Moving table of an air slide, 20 mm stroke, 5,000 a year. It carries the customer's work on its outer face (z 0) and two guide rails inside. x is from the middle, y from the front end.
- Work: up to 2 kg; M4 threads at x ±14, y 8 and 43; 4 mm pins at x 0, same y. Stops load it with 370 N and 12 N·m.
- Rails: 8.4 wide, 48 long from y 11.5, on z 6, centred at x ±13.8. M2.5 screws at y 23 and 48. The -x rail must be pressed inward at z 9.5 to remove play.
- Front plate: M4 x 12 screws, 8.2 mm entering, at x ±20.75, z 5.
- Body: starts at z 12.5. Its M4 bolts, 7 mm heads, go in through the table at x 0, y 17 and 57.
- Adjuster block, 19 mm long: +x side, M4 at y 40.5 and 49, z 7.5.
- Rear adjuster: strikes a pressed-in pad, 4.53 x 4 mm, at x 21.5, z 7.5.

A channel suits this job: the floor takes the work and both side walls back up the rails. I extrude it in 6063-T6, cut it to 71 mm, finish-mill the rail seats and walls, and anodise it.

The floor is 6 mm thick and the walls end at z 12, half a millimetre below the body. The +x rail lies on its wall. Behind the other I leave 0.2 mm, and three M3 set screws through that wall, at y 20, 35.5 and 51, press along most of the rail's length.

Two 9 mm holes let the 7 mm bolt heads through. The work threads run right through the floor, so their screws must not enter more than 6 mm; at y 43 a rail lies over them. A 1 mm deep seat in the +x side, from y 35.5 to 54.5, keeps the adjuster block square. The pad gets a blind hole, reamed 4.5 mm wide and 4 mm deep, and is pressed in flush.

The part in CadQuery (millimetres):

```python
"""Table 12."""

import math
import cadquery as cq

closed_gap = 2  # end plate to body, filled by the end bumper
# Body
mount_y = (15, 55)
pin_d = 4
pin_depth = 3.5
side_seat_depth = 1
adjuster_m = 4
# Table, with y from its front end
table_w = 50
table_l = 71
table_h = 12
table_floor = 6
table_chamfer = 1.5
top_relief_w = 12.5
work_m = 4
work_pitch = 28
work_y = (8, 43)
work_pin_y = (8, 43)
access_d = 9  # over the mounting holes when closed
striker_seat = (35.5, 54.5)  # from y to y, for the adjuster's striker block
striker_y = (40.5, 49)
striker_z = 7.5
striker_depth = 4.1
pad_z = 7.5
preload_m = 3
preload_y = (20, 35.5, 51)
# End plate
plate_t = 8
plate_screw = (4, 12)  # thread and length
plate_screw_pitch = 41.5
plate_screw_z = 5
# Guide
race_x = 9  # where the rollers run
race_z = 9.5
rail_gap = 1.2
rail_l = 48
outer_rail_y = 11.5  # its front end, in the table
outer_rail_w = 8.4
outer_screw_d = 2.5
outer_screw_pitch = 25

THREADS = {4: (0.7, 3.3)}  # ISO metric: pitch, tap drill
DRILL_POINT = 140
MOUTH = 0.2  # chamfer of holes and turned edges
LEAD_IN = 0.3  # chamfer where a part is pushed in
HEAD_SUNK = 0.2  # cap screws lie this far under their faces
REAM_STOCK, REAM_RUN_OUT = 0.2, 0.5
PROFILE_R = 0.4  # corners of the extrusions
RELIEF = 0.3  # depth of the lengthwise steps in base and table top
SLOT_EXTRA = 1  # a pin slot is this much longer than wide
PRELOAD_GAP = 0.2  # behind the adjustable rail
PAD_D = 4.5
PAD_L = 4
SIDES = (-1, 1)  # switch side, port side
UP, DOWN, FRONT, REAR, PORT_SIDE, SWITCH_SIDE = (0, 0, 1), (0, 0, -1), (0, -1, 0), (0, 1, 0), (1, 0, 0), (-1, 0, 0)

plate_grip = plate_t - plate_screw[0] - HEAD_SUNK
plate_screw_depth = plate_screw[1] - plate_grip + 2 * THREADS[plate_screw[0]][0]
access_y = [y + closed_gap for y in mount_y]
outer_x = race_x + (rail_gap + outer_rail_w) / 2
outer_mid = outer_rail_y + rail_l / 2
wall_x = outer_x + outer_rail_w / 2
side_x = table_w / 2
seat_x = side_x - side_seat_depth
pad_x = (wall_x + side_x) / 2


def point_length(d):
    return d / 2 / math.tan(math.radians(DRILL_POINT / 2))


def core_depth(m, depth):
    """How deep a blind thread's core is drilled."""
    return round(depth + 1.5 * THREADS[m][0] + 0.05, 2)


def stepped_hole(*steps, point=False, mouth=MOUTH):
    """A hole with a chamfered mouth, by its steps (diameter, depth); it ends flat or in the drill's point."""
    outline, top = [(0, 0), (steps[0][0] / 2 + mouth, 0)], mouth
    for d, depth in steps:
        outline += [(d / 2, -top), (d / 2, -depth)]
        top = depth
    outline.append((0, -top - (point_length(steps[-1][0]) if point else 0)))
    return cq.Workplane("XZ").polyline(outline).close().revolve(360, (0, 0), (0, 1)).val()


def tapped_hole(m, depth, flat=False):
    return stepped_hole((m, depth), (THREADS[m][1], core_depth(m, depth)), point=not flat)


def reamed_hole(d, depth):
    return stepped_hole((d, depth), (d - REAM_STOCK, depth + REAM_RUN_OUT), point=True, mouth=LEAD_IN)


def drill(body, hole, normal, points):
    """Cut the hole at each point of the face that looks along normal."""
    for point in points:
        body = body.cut(cq.Workplane(obj=hole.moved(cq.Plane(origin=point, normal=normal).location)))
    return body


# The channel as machined
channel = (
    cq.Workplane("XY")
    .box(2 * wall_x + PRELOAD_GAP, table_l, table_h, centered=False)
    .translate((-wall_x - PRELOAD_GAP, 0, table_floor))
)
top_relief = (
    cq.Workplane("XZ")
    .polyline([
        (-top_relief_w / 2, 0),
        (top_relief_w / 2, 0),
        (top_relief_w / 2 - RELIEF, RELIEF),
        (-top_relief_w / 2 + RELIEF, RELIEF),
    ])
    .close()
    .extrude(-table_l)
)
table = (
    cq.Workplane("XY")
    .box(table_w, table_l, table_h, centered=(True, False, False))
    .edges("|Y and <Z").chamfer(table_chamfer)
    .edges("|Y and >Z").fillet(PROFILE_R)
    .cut(channel)
    .cut(top_relief)
)

# Top: threads for the work, pin hole and slot, access to the mounting bolts
table = drill(table, stepped_hole((work_m, table_floor)), DOWN,
              [(side * work_pitch / 2, y, 0) for side in SIDES for y in work_y])
table = drill(table, reamed_hole(pin_d, pin_depth), DOWN, [(0, work_pin_y[0], RELIEF)])
pin_slot = (
    cq.Workplane("XY", origin=(0, work_pin_y[1], RELIEF))
    .slot2D(pin_d + SLOT_EXTRA, pin_d, 90)
    .extrude(pin_depth)
)
table = table.cut(pin_slot)
table = drill(table, stepped_hole((access_d, table_floor)), DOWN, [(0, y, RELIEF) for y in access_y])

# Threads of the outer rails, the preload screws and the end plate
table = drill(table, stepped_hole((outer_screw_d, table_floor)), UP,
              [(side * outer_x, outer_mid + end * outer_screw_pitch / 2, table_floor) for side in SIDES for end in (-1, 1)])
table = drill(table, stepped_hole((preload_m, side_x - wall_x)), SWITCH_SIDE,
              [(-side_x, y, race_z) for y in preload_y])
table = drill(table, tapped_hole(plate_screw[0], plate_screw_depth), FRONT,
              [(side * plate_screw_pitch / 2, 0, plate_screw_z) for side in SIDES])

# Seat and threads for the striker block
seat = (
    cq.Workplane("XY")
    .box(side_seat_depth, striker_seat[1] - striker_seat[0], table_h, centered=False)
    .translate((seat_x, striker_seat[0], 0))
)
table = table.cut(seat)
table = drill(table, tapped_hole(adjuster_m, striker_depth, flat=True), PORT_SIDE,
              [(seat_x, y, striker_z) for y in striker_y])

# Seat of the pad that the rear adjuster meets
table = drill(table, reamed_hole(PAD_D, PAD_L), REAR, [(pad_x, table_l, pad_z)])

result = table
```
